Frame of an 11 kg benchtop PCR instrument with a hinged lid. Coordinates in mm: x from the middle, y rearward from the footprint's middle, z above the bench.
- Lid shaft, 297 long, M5 thread in both ends: y 85, z 175.
- A floor at z 28.5 carries gas-spring anchors at (±116, 45), 70 N down or 174 N up each; latch brackets at (±34, −133), 25 N up each; the air duct at (±68, −85), (±68, 100); a baffle at (±48, −111.5).
- Deck: underside at z 167, screwed at (±115, −75) and (±133, 8).
- Lid switches at (±126, 26.5, 175). There the lid's frame, with its magnets, spans x ±115.
- Front cover screwed at (±139, −138), z 102 and 140; side covers at y −110 and 10, z 60 and 128; plinth, with the feet, under the floor at (±120, −110), (±135, 105); rear panel between the sides, screwed at z 39 and 215.
- Controller on the right side, on clinched M3 standoffs at y −31.5, 32.5 and 120.5, z 51 and 144.
- Air rises from the plinth at the front.
- Room: x ±151, y −147 to 149, above z 27.
- Lifted by hand, earthed at an M4 stud in the left side (y 100, z 205), 1,000 a year.

Hinge, latch and gas springs must keep their places under load, so pan and sides are one U of 1.5 mm steel, laser-cut, folded and painted. At 1,000 a year this saves a mould.

The sides rise to z 225 at the rear, to hold the shaft and the rear panel, and stay under the deck in front. On each side a cheek is folded inward at y 25 for the lid switch, and a ledge folded from it carries the deck's rear. The notch in the side is where that metal came from. The cheek ends at x 117, clear of the lid's frame.

In front, the pan runs on to y −143 only within x ±45, under the latch brackets. Ten slots of 26 x 6 mm let air in. An M3 thread in 1.5 mm sheet has three turns, so 18 holes take clinch nuts instead. The pan's open rear edge is broken by 0.5 mm, because lifting fingers meet it.

Below z 160 the notch's rear edge steps forward from y 28, where the cheek's bend begins, to y 26. This is for the controller's standoff at y 32.5, z 144: a clinched M3 standoff needs about 6 mm to an edge, or the edge bulges and grips it less. A straight edge at y 28 would leave it 4.5 mm; the step leaves 6.5.

CAD program (build123d, mm):

```python
"""Chassis."""

from itertools import pairwise
from build123d import *

BACK = 152
DECK_Z = 170
DECK_T = 3
STEP_FRONT = -124
BUTTON_Z = 126
STATUS_X = -113
STATUS_Y = -120
STATUS_Z = 282
SHEET, PCB, STANDOFF, CLINCH_D, WASHER, PANEL_PLAY, EDGE_BREAK = 1.5, 1.6, 8, 4.2, 0.5, 0.3, 0.5
PAN, SIDE, REAR, NOSE = 27, 150, 145, -138  # outer faces of the chassis
FLOOR = PAN + SHEET
CHEEK_X, CHEEK_Y, CHEEK_TOP = 117, 25, 225
PIN_Z = 42
ROCKER_PIN_Y = -133
ROCKER_HALF = 22
HOOK_X = 61
PIVOT_Y = 85
PIVOT_Z = 175
ARM = 110
LID_PAN = 176
LIP_Z = 201.5
RIB_X = 148
RIB_FRONT = -123
RIB_TOP = 304
LID_FLOOR = LID_PAN + SHEET
STRUT_Y = 45
BLOCK_Y = -40
SINK_Z = 141
SINK_T = 10
DUCT_HALF = 60
THROAT = 48
BAFFLE_Y = -103.5
FAN_Z = 79
PAD = 0.2
PELTIER_T = 3.8
BASE_T = 1
BLOCK_H = 7.5
BLOCK_LOW = 2 * PAD + PELTIER_T + BASE_T
PLATE_H = 9.8
PLATEN_Z = SINK_Z + BLOCK_LOW + BLOCK_H + PLATE_H
BEAM = 60
BODY = 35
BODY_WALL = 6
BODY_H = 78
CAP_T = 3
LAMP_Z = 100
HEAD_L = 52
HEAD_W = 34
HEAD_TOP = 117
SPIGOT_D = 24
SPIGOT_L = 6
TUBE_L = 82
FILTER_PITCH = 20
CARRIER_Y = BODY + 8
CARRIER_T = 10
STEM = 12
RAIL_Z = 36
LEAD_Z = 15
STEPPER_X = 58
CAMERA_Y = 83
SHIFT = 2 * FILTER_PITCH
HOME_H = 5
BOARDS = {
    "Controller": ((0, 0), (180, 105), [(x, y) for x in (22, 110, 174) for y in (6, 99)], 3.2),
    "Optics board": ((-85, -24), (85, 24), [(x, y) for x in (-79, 79) for y in (-18, 18)] + [(0, -18)], 3.2),
    "LED board": ((-24, -24), (50, 24), [(0, -18.5), (0, 18.5)], 4.3),  # slid until its spots lie on the wells
    "Status board": ((-17, -27), (55, 17), [(-7, -21), (24, 10)], 3.2)}
REED_HOLE = 7
INLET_T = 2.5
SUPPLY_Z = 190
INLET_X = -105
INLET_Z = 80
RIGHT, LEFT, AFT, FORE, UP, DOWN = (1, 0, 0), (-1, 0, 0), (0, 1, 0), (0, -1, 0), (0, 0, 1), (0, 0, -1)
XY = Plane.XY
XZ = Plane.XZ
YZ = Plane.YZ
CUT = Mode.SUBTRACT
UNDER = (Align.CENTER, Align.CENTER, Align.MAX)


def seats(way, *points):
    """Places whose z axis points that way."""
    return [Plane(point, z_dir=way).location for point in points]


def pairs(way, *points):
    """Seats on the right, then their mirror images on the left."""
    return seats(way, *points) + seats((-way[0], *way[1:]), *[(-x, y, z) for x, y, z in points])


def four(x, y, z=0):
    return [Pos(a, b, z) for a in (x, -x) for b in (y, -y)]


def within(frames, places):
    return [frame * place for frame in frames for place in places]


THERMAL, OPTICS, PLATEN = (Pos(0, BLOCK_Y, z) for z in (SINK_Z, LID_FLOOR, PLATEN_Z))
RAIL = OPTICS * Pos(0, BODY, RAIL_Z) * Rot(-90, 0, 0)
DRIVE = OPTICS * Pos(STEPPER_X, CARRIER_Y + CARRIER_T / 2)
STEPPER = DRIVE * Pos(SHEET, 0, LEAD_Z) * Rot(0, -90, 0)
CAMERA = OPTICS * Pos(0, CAMERA_Y + SHEET, BEAM) * Rot(90, 0, 0)
HOME = OPTICS * Pos(2 - SHIFT - STEM, CARRIER_Y + CARRIER_T / 2, 0)  # sees the carrier's stem 3 mm before the stop
FAN_AT, SUPPLY = (Pos(0, REAR - SHEET, z) * Rot(90, 0, 0) for z in (FAN_Z, SUPPLY_Z))
INLET = Pos(INLET_X, REAR, INLET_Z) * Rot(-90, 0, 0)
EARTHS = seats(FORE, (-75, REAR, 125), (-132, REAR, 150)) + seats(RIGHT, (-SIDE, 100, 205)) + seats(LEFT, (SHEET - ARM, 66, 189))
TUBES = [OPTICS * Plane((s * (HEAD_L / 2 - SPIGOT_L), 0, LAMP_Z), FORE, (s, 0, 0)).location for s in (1, -1)]
BRACKETS, ANCHORS = ([Pos(s * x, y, FLOOR) * Rot(0, 0, 90 - s * 90) for s in (1, -1)] for x, y in ((ROCKER_HALF + 0.3, ROCKER_PIN_Y), (ARM - SHEET, STRUT_Y)))
SWITCHES = [Pos(x, CHEEK_Y + SHEET, 175) * Rot(-90, 0, 0) for x in (126, -126)]
BOARD_AT = {
    "Controller": [Plane((SIDE - STANDOFF, REAR - 2.5, 45), FORE, LEFT).location],
    "Optics board": [Pos(0, -106, LID_PAN + STANDOFF)],
    "LED board": within(TUBES, [Pos(0, 0, TUBE_L + PCB) * Rot(180, 0, 0)]),
    "Status board": [Pos(STATUS_X, STATUS_Y + PCB, STATUS_Z) * Rot(90, 0, 0)]}


def board_holes(name, z, turn=0):
    return within(BOARD_AT[name], [Pos(x, y, z) * Rot(turn, 0, 0) for x, y in BOARDS[name][2]])


M3, SHORT_M3, TAPPING = "ISO7380 M3x6", "ISO7380 M3x5", "TAPPING 2.9x9.5"
SCREWS = {  # standard, and the seats of the heads
    "Plinth screw": (TAPPING, pairs(UP, (120, -110, FLOOR), (135, 105, FLOOR))),
    "Front screw": (TAPPING, pairs(AFT, *[(139, NOSE + SHEET, z) for z in (102, 140)])),
    "Base side screw": (TAPPING, pairs(LEFT, *[(SIDE - SHEET, y, z) for y in (-110, 10) for z in (60, 128)])),
    "Bracket screw": (M3, within(BRACKETS, [Pos(12, y, SHEET) for y in (-4.5, 4.5)])),
    "Anchor screw": (M3, within(ANCHORS, [Pos(7.5, y, SHEET) for y in (-11, 11)])),
    "Button screw": ("ISO7380 M3x8", seats(AFT, *[(0, STEP_FRONT + SHEET, BUTTON_Z - z) for z in (0, 30)])),
    "Baffle screw": (M3, pairs(UP, (48, BAFFLE_Y - 8, FLOOR + SHEET))),
    "Duct screw": (M3, pairs(UP, *[(DUCT_HALF + 8, y, FLOOR + SHEET) for y in (-85, 100)])),
    "Sink screw": ("ISO4762 M3x16", within([THERMAL], four(THROAT + 5, 48))),
    "Controller screw": (M3, board_holes("Controller", PCB)),
    "Panel screw": (M3, pairs(RIGHT, *[(SIDE, REAR - 11, z) for z in (39, 215)])),
    "Supply screw": (M3, within([SUPPLY * Rot(180, 0, 0)], four(105, 30, SHEET))),
    "Fan screw": ("TAPPING 4.8x13", within([FAN_AT * Rot(180, 0, 0)], four(41.25, 41.25, SHEET))),
    "Inlet screw": (M3, within([INLET], [Pos(x, 0, INLET_T) for x in (-20, 20)])),
    "Cover screw": ("ISO7380 M3x10", pairs(AFT, *[(132, BACK, z) for z in (42, 222)])),
    "Deck screw": ("ISO10642 M3x8", pairs(UP, (115, -75, DECK_Z), (133, 8, DECK_Z))),
    "Cheek screw": ("ISO7380 M3x12", within(SWITCHES, [Rot(180, 0, 0) * Pos(0, REED_HOLE, SHEET)])),
    "Pivot screw": ("ISO7380 M5x12", pairs(RIGHT, (SIDE, PIVOT_Y, PIVOT_Z))),
    "Striker screw": ("ISO4017 M3x6", pairs(FORE, (HOOK_X, NOSE - SHEET, 187))),  # a spanner reaches them from under the open lid
    "Shroud screw": ("ISO7380 M3x10", within([OPTICS * Rot(180, 0, 0)], four(20, BODY - BODY_WALL / 2, SHEET + 2))),
    "Cap screw": ("ISO7380 M3x8", within([OPTICS], four(20, BODY - BODY_WALL / 2, BODY_H + CAP_T))),
    "Head screw": ("ISO7380 M3x10", within([OPTICS * Rot(180, 0, 0)], four(HEAD_L / 2 - 4, HEAD_W / 2 - 4, -BODY_H))),
    "Splitter screw": ("ISO7380 M3x8", within([OPTICS], pairs(UP, (12, 22.5, BODY_H + CAP_T)))),
    "Wedge screw": ("ISO7380 M3x10", within([OPTICS], pairs(UP, (6, 0, HEAD_TOP)))),
    "Tube screw": ("ISO4026 M3x5", within([OPTICS], pairs(UP, ((HEAD_L - SPIGOT_L) / 2, 0, LAMP_Z + SPIGOT_D / 2 + 4.98)))),
    "LED screw": ("ISO7380 M3x8", board_holes("LED board", -WASHER, 180)),
    "Rail screw": ("ISO4762 M2x6", within([RAIL], [Pos(x, 0, 2.5) for x in (-22.5, 22.5)])),
    "Carrier screw": ("ISO4762 M2x12", within([RAIL], four(4, 6, CARRIER_Y + CARRIER_T - BODY))),
    "Stepper screw": ("ISO4762 M2x4", within([STEPPER], four(8, 8, SHEET))),
    "Drive screw": (SHORT_M3, within([DRIVE], [Pos(11, y, SHEET) for y in (-16, 16)])),
    "Home screw": ("ISO7380 M3x8", [HOME * Pos(0, 0, HOME_H)]),
    "Camera screw": (M3, within([CAMERA], four(17, 17, SHEET))),
    "Stand screw": (SHORT_M3, within([OPTICS], pairs(UP, (29, CAMERA_Y + 14, SHEET)))),
    "Optics board screw": (M3, board_holes("Optics board", PCB)),
    "Status screw": ("TAPPING 2.9x13", board_holes("Status board", 0, 180)),
    "Lid top screw": (TAPPING, pairs(DOWN, *[(138, y, RIB_TOP - SHEET) for y in (-85, -35)])),
    "Lid front screw": (TAPPING, pairs(AFT, *[(138, RIB_FRONT + SHEET, z) for z in (218, 285)])),
    "Lid side screw": (TAPPING, pairs(LEFT, *[(RIB_X - SHEET, y, z) for y in (-105, -35) for z in (215, 285)])),
    "Hood screw": (M3, pairs(DOWN, *[(137, y, LIP_Z - SHEET) for y in (-108, -55)]))}


def under(*names, frame=Location()):
    """The seats of these screws, as seen from a piece that stands at frame."""
    return [frame.inverse() * seat for name in names for seat in SCREWS[name][1]]


CLINCH_NUTS = [(sheet, seat * Pos(0, 0, -grip - SHEET) * Rot(180, 0, 0)) for sheet, grip, heads in (  # grip: what the screw clamps
    ("Chassis", SHEET, under("Bracket screw", "Anchor screw", "Baffle screw", "Duct screw")), ("Chassis", DECK_T, under("Deck screw")),
    ("Duct", SINK_T, under("Sink screw")), ("Splitter bracket", CAP_T, under("Splitter screw")),
    ("Rear panel", SHEET + PANEL_PLAY, under("Panel screw")), ("Rear panel", INLET_T, under("Inlet screw")), ("Rear panel", BACK - REAR, under("Cover screw")),
    ("Lid frame", SHEET, under("Striker screw", "Drive screw", "Stand screw")), ("Lid frame", HOME_H, under("Home screw")),
    ("Right hood rib", SHEET, under("Hood screw")[:2]), ("Left hood rib", SHEET, under("Hood screw")[2:])) for seat in heads]


def pad(sketch, plane, start, end, taper=0, mode=Mode.ADD):
    """Extrudes a sketch on one of the three main planes, from start to end along the third axis."""
    axis = Vector(*map(abs, plane.z_dir))
    solid = extrude([f if f.normal_at().Z > 0 else -f for f in sketch.faces()], abs(end - start), taper=taper, mode=Mode.PRIVATE)
    if (end - start) * axis.dot(plane.z_dir) < 0:
        solid = solid.mirror(XY)
    return add(Pos(axis * start) * plane.location * solid, mode=mode)


def prism(plane, start, end, *corners, r=0, taper=0, mode=Mode.ADD):
    """Extrudes a polygon, or the rectangle between two corners; r rounds it."""
    if len(corners) == 2:
        (a, b), (c, d) = corners
        corners = (a, b), (c, b), (c, d), (a, d)
    with BuildSketch() as outline:
        Polygon(*corners, align=None)
        if r:
            fillet(outline.vertices(), r)
    return pad(outline.sketch, plane, start, end, taper, mode)


def strip(plane, start, end, *line):
    """Sheet that is bent along a line, with inner radii of one thickness; the metal lies to the line's left."""
    line = [Vector(point) for point in line]
    left = [(b - a).normalized().rotate(Axis.Z, 90) for a, b in pairwise(line)]
    other = [p + (m + n) * SHEET / (1 + m.dot(n)) for p, m, n in zip(line, left[:1] + left, left + left[-1:])]
    with BuildSketch() as section:
        Polygon(*line, *reversed(other), align=None)
        for p, q, m, n in zip(line[1:], other[1:], left, left[1:]):
            inner, outer = (q, p) if m.cross(n).Z > 0 else (p, q)
            fillet(section.vertices().sort_by_distance(inner)[0], SHEET)
            fillet(section.vertices().sort_by_distance(outer)[0], 2 * SHEET)
    pad(section.sketch, plane, start, end)


def holes(places, d, depth=8):
    with Locations(*places):
        Cylinder(d / 2, depth, align=UNDER, mode=CUT)


def clinch_holes(name):
    holes([place for sheet, place in CLINCH_NUTS if sheet == name], CLINCH_D, SHEET)


as_bent = False

bend, ledge = 2 * SHEET, DECK_Z - DECK_T
with BuildPart() as chassis:
    strip(XZ, NOSE + bend, REAR, (0, PAN), (SIDE, PAN), (SIDE, PAN + 10))
    prism(XY, PAN, FLOOR, (0, NOSE - 5), (45, NOSE + bend))
    prism(YZ, SIDE - SHEET, SIDE, (NOSE + bend, PAN + 10), (REAR, PAN + 10), (REAR, CHEEK_TOP), (CHEEK_Y + bend, CHEEK_TOP),
          (CHEEK_Y + bend, 160), (CHEEK_Y + 1, 160), (CHEEK_Y + 1, 138),  # steps forward, to leave the controller's standoff 6.5 mm of sheet
          (-10, 138), (-10, ledge - bend), (-105, ledge - bend), (-120, 150), (NOSE + bend, 150))
    strip(XY, 94, 148, (130, NOSE), (SIDE, NOSE), (SIDE, NOSE + 10))  # tab for the front
    strip(XZ, -90, -60, (SIDE, ledge - 10), (SIDE, ledge), (107, ledge))  # tab for the deck
    strip(XY, ledge + SHEET, CHEEK_TOP, (CHEEK_X, CHEEK_Y), (SIDE, CHEEK_Y), (SIDE, CHEEK_Y + 10))  # cheek
    strip(YZ, CHEEK_X, 140, (0, ledge - SHEET), (CHEEK_Y + SHEET, ledge - SHEET), (CHEEK_Y + SHEET, ledge + 10))
    with BuildSketch(XY.offset(PAN)):  # air from the plinth
        with Locations((85, -117)), GridLocations(10, 0, 5, 1):
            SlotOverall(26, 6, rotation=90)
    extrude(amount=SHEET, mode=CUT)
    mirror(about=YZ)
    holes(under("Plinth screw", "Front screw", "Base side screw", "Panel screw", "Cheek screw"), 3.4)
    holes(under("Pivot screw"), 5.2)
    holes(pairs(RIGHT, (SIDE, STRUT_Y, PIN_Z)), 10)  # for the key to the strut pins
    holes(under("Controller screw"), CLINCH_D, 12)
    holes([EARTHS[2] * Pos(0, 0, SHEET)], 4)
    clinch_holes("Chassis")
    if not as_bent:  # fingers that lift the instrument meet the pan's rear edge
        prism(YZ, -SIDE, SIDE, (REAR - EDGE_BREAK, PAN), (REAR, PAN), (REAR, PAN + EDGE_BREAK), mode=CUT)

result = chassis.part
```
